Patch cords from 24 ports, spread over 384 mm, need tying down in front of a sliding rack drawer so that they don't hang on their plugs. This support carries 30 N of cords at its front edge and travels with the drawer. With the rack face as y = 0, the drawer's floor starts 19 mm behind it, and its underside is 1.6 mm above the bottom of the drawer's housing, which nothing may pass. M3 screws enter threads above the floor 29 mm behind the rack face, at 66 and 176 either side of centre. The cabinet door leaves 75 mm in front. It must come off with a screwdriver. Yearly quantity: 3,000.

There is only 1.6 mm under the floor, so the shelf is a single 1.2 mm DC01 sheet with countersunk screws. It is punched, bent twice and powder coated.

It is 380 mm wide and reaches 62 mm ahead of the rack face, inside the door's 75. The front edge turns up 10 mm, which stiffens it and keeps cords from sliding off. Six slots, 11 x 4 mm and 43 mm ahead of the face, take cable ties.

The sheet runs back 21 mm behind the screws and bears up against the floor there, so the screws don't carry the tilt alone. Across the screw row 30 × 91 Nmm acts on 358 x 1.2 mm of steel, which averages 32 MPa. It will be higher close to the four screws.

A flat sheet would have only 0.4 mm of room beneath it, which is too little. A cable tie that runs from a slot round the front edge takes about 1 mm under the sheet, and 30 N bends that edge down by 30 × 91² × 112 / (3 × 210,000 × 55) = 0.8 mm, so together they would pass the housing's bottom by 1.4 mm. The sheet therefore has a second bend, 3° upward along a line 15 mm behind the rack face, which lifts the slots by 3 mm and the front edge by 4 mm. That leaves 3.4 mm under the slots, of which tie and load take 1.8 mm at most.

The part in FreeCAD (millimetres):

```python
"""Shelf."""

import FreeCAD as App
import Part
from FreeCAD import Vector

T = 1.2  # sheet; every bend has an inside radius of one thickness
SINK_D, SINK_HOLE = 5.5, 3.8  # countersink for an M3 undercut head, which ends inside the sheet
UNDER = 1.6
FACE_Y, REAR_Y = 19, 247.5
PANEL_SCREW_IN = 10
PANEL_SCREW_Y = [FACE_Y + PANEL_SCREW_IN, REAR_Y - PANEL_SCREW_IN]
SHELF_W, SHELF_FRONT, SHELF_LIP, SHELF_R = 380, -62, 10, 2
SHELF_REAR = 50  # it reaches under the drawer's floor
SHELF_BEND, SHELF_SLOPE = 15, 0.0524  # ahead of this line it rises at 3 degrees, for room under the ties; this slight bend is drawn sharp
TIE_X, TIE_Y, TIE_SLOT = [-175, -115, -55, 55, 115, 175], -43, (11, 4)
SHELF_SCREW_X = [-176, -66, 66, 176]  # through the drawer's floor into the threads above it
SHELF_SCREWS = [(x, PANEL_SCREW_Y[0]) for x in SHELF_SCREW_X]


def edge_at(shape, *middle):
    return min(shape.Edges, key=lambda e: e.CenterOfMass.distanceToPoint(Vector(*middle)))


def slot(x, y, z, length, width, height):
    r = width / 2
    a = length / 2 - r
    p1, p2 = Vector(x - a, y - r, z), Vector(x + a, y - r, z)
    p3, p4 = Vector(x + a, y + r, z), Vector(x - a, y + r, z)
    wire = Part.Wire([
        Part.LineSegment(p1, p2).toShape(),
        Part.Arc(p2, Vector(x + a + r, y, z), p3).toShape(),
        Part.LineSegment(p3, p4).toShape(),
        Part.Arc(p4, Vector(x - a - r, y, z), p1).toShape(),
    ])
    return Part.Face(wire).extrude(Vector(0, 0, height))


y, z = SHELF_FRONT, UNDER - T + SHELF_SLOPE * (SHELF_BEND - SHELF_FRONT)  # outer corner of the front bend
inner = (y + T, z + T - SHELF_SLOPE * T)  # and its inner corner
profile = [
    (SHELF_REAR, UNDER - T),
    (SHELF_BEND, UNDER - T),
    (y, z),
    (y, z + SHELF_LIP),
    (y + T, z + SHELF_LIP),
    inner,
    (SHELF_BEND, UNDER),
    (SHELF_REAR, UNDER),
]
points = [Vector(-SHELF_W / 2, py, pz) for py, pz in profile]
shelf = Part.Face(Part.makePolygon(points + points[:1])).extrude(Vector(SHELF_W, 0, 0))
shelf = shelf.makeFillet(2 * T, [edge_at(shelf, 0, y, z)])
shelf = shelf.makeFillet(T, [edge_at(shelf, 0, *inner)])
corners = []
for x in (-SHELF_W / 2, SHELF_W / 2):
    corners.append(edge_at(shelf, x, y + T / 2, z + SHELF_LIP))
    corners.append(edge_at(shelf, x, SHELF_REAR, UNDER - T / 2))
shelf = shelf.makeFillet(SHELF_R, corners)

ties = [slot(x, TIE_Y, UNDER, *TIE_SLOT, SHELF_LIP) for x in TIE_X]  # up through the slope
shelf = shelf.cut(ties)

# the screws go in from the underside
holes = []
sinks = []
for sx, sy in SHELF_SCREWS:
    pos = Vector(sx, sy, UNDER - T)
    holes.append(Part.makeCylinder(SINK_HOLE / 2, 2 * T, pos))
    sinks.append(Part.makeCone(SINK_D / 2, 0, SINK_D / 2, pos))
result = shelf.cut(holes).cut(sinks)
Part.show(result)
```
